- Passes heat from a speed controller up to the metal plate above it, in a drone's motor pod. Two are used per pod, one each side of the motor's shaft, the second turned by half a turn.
- Datum: the motor's axis; x outward along the arm.
- Controller: top 26 × 14 mm, its long edges rounded 1.5 mm, centred on the datum, 2.5 mm below the plate. It is pushed up from below.
- Under the plate hang motor screw heads, 5.7 mm across and 1.65 mm high, at (5.66, 5.66), (6.72, -6.72), and the same two turned by 180°.
- A hole of 8.5 mm round the shaft stays free. Motor leads pass beyond y = 7.8.
- Heat: 2 W for the pair; aim for 10 K or so across them.
- 400 a year.

Filled silicone gap-pad of 3 W/m K takes up the tolerance of the gap and needs no paste. I start from 3 mm sheet, which the 2.5 mm gap squeezes by a sixth.

The pad is 14 mm wide like the controller, and runs from x = 4.5, just clear of the shaft's hole, to the controller's end at x = 13. Two round cuts of 6.6 mm clear the screw heads. They break through its edges and leave about 84 mm². One pad is then 0.0025 / (3 × 84e-6) = 10 K/W, the pair 5 K/W, and 2 W costs 10 K.

The screw pattern repeats after half a turn, so one outline serves both sides. It is cut by laser from the sheet, with no tool to pay for.

The part in build123d (millimetres):

```python
"""Heat pad."""

from build123d import *

ESC = (26, 14, 5)
HEAT_PAD_L, HEAT_PAD_T = 8.5, 3  # squeezed by a sixth
MOTOR_BOLTS = [Rot(0, 0, 45 + 90 * k) * Pos(pitch / 2, 0) for k, pitch in enumerate((16, 19, 16, 19))]  # 16 x 19 pattern, M3
CUT = Mode.SUBTRACT


def heat_pad_sketch():
    with BuildSketch() as pad:
        with Locations((ESC[0] / 2, 0)):
            Rectangle(HEAT_PAD_L, ESC[1], align=(Align.MAX, Align.CENTER))
        with Locations(*MOTOR_BOLTS):
            Circle(3.3, mode=CUT)
    return pad.sketch


sketch = heat_pad_sketch()
thickness = HEAT_PAD_T

with BuildPart() as piece:
    extrude(sketch, amount=thickness)

result = piece.part
```
